Needed: the fixed border that closes the rear of a picture frame and carries its hardware, 50,000 a year. Positions are from the frame's middle, seen from behind, x right and y up.

- The frame is 165 x 216 mm outside, with a flat rear face 31 mm wide all round.
- A 101.6 x 152.4 mm pane and picture sit in a 103 x 154 mm recess. The picture is changed from behind, and a flush door will close the way in.
- Eyelets with 3 mm barrels, 5 mm long, go through at (−56.5, ±40), (0, 85.5), (−60, 0) and (69, −95.5). Each also clamps a 0.2 mm covering and 0.8 mm of hardware, 1.1 mm at the last. They need at least 1.2 mm left to roll over.
- The eyelets at (0, 85.5) and (−60, 0) each take 13 N along the panel, toward the nearest outer edge.
- The shop can cut board through, but not crease or machine it. Dry rooms.

A flat ring of 2.5 mm dense card does this, cut in one stroke of a steel-rule die: outline, window and holes together.

The thickness follows from the eyelets. With 0.2 mm of covering and 0.8 mm of hardware, 1.5 mm of barrel is left to roll; at the last eyelet it is 1.2 mm. Under 13 N the barrel bears on the board at about 1.7 MPa (13/(3 × 2.5)), which should be tested.

The outline is 163 x 214 mm, 1 mm inside the frame on every side, so a slightly misplaced panel does not show. The window is 103 x 154 mm with square corners, as large as the recess, so the pane drops straight through. The blank that falls out has the right thickness for a flush door.

The holes are 3.2 mm, an easy fit on the barrels. The tightest, at x = −56.5, keep 3.4 mm of board between hole and window.

The part in FreeCAD (millimetres):

```python
"""Back panel."""

import FreeCAD as App
import Part
from FreeCAD import Vector

FRAME_W = 165
FRAME_H = 216
BORDER = 31
BOARD_T = 2.5
BACK_INSET = 1
BACK_W = FRAME_W - 2 * BACK_INSET
BACK_H = FRAME_H - 2 * BACK_INSET
DOOR_W, DOOR_H = FRAME_W - 2 * BORDER, FRAME_H - 2 * BORDER  # the opening, as large and as square as the rebate
EYELET_HOLE = 3.2
CLIP_X = -56.5
CLIP_PITCH = 80
HANGER_INSET = 22.5
RIBBON_EYE = (69, -95.5)
CLIPS = [(CLIP_X, side * CLIP_PITCH / 2) for side in (1, -1)]
HANGERS = [(0, FRAME_H / 2 - HANGER_INSET), (HANGER_INSET - FRAME_W / 2, 0)]
EYELETS = [*CLIPS, *HANGERS, RIBBON_EYE]

panel = Part.makeBox(BACK_W, BACK_H, BOARD_T, Vector(-BACK_W / 2, -BACK_H / 2, 0))
door = Part.makeBox(DOOR_W, DOOR_H, BOARD_T + 2, Vector(-DOOR_W / 2, -DOOR_H / 2, -1))
panel = panel.cut(door)
for x, y in EYELETS:
    panel = panel.cut(Part.makeCylinder(EYELET_HOLE / 2, BOARD_T + 2, Vector(x, y, -1)))

result = panel
Part.show(result)
```
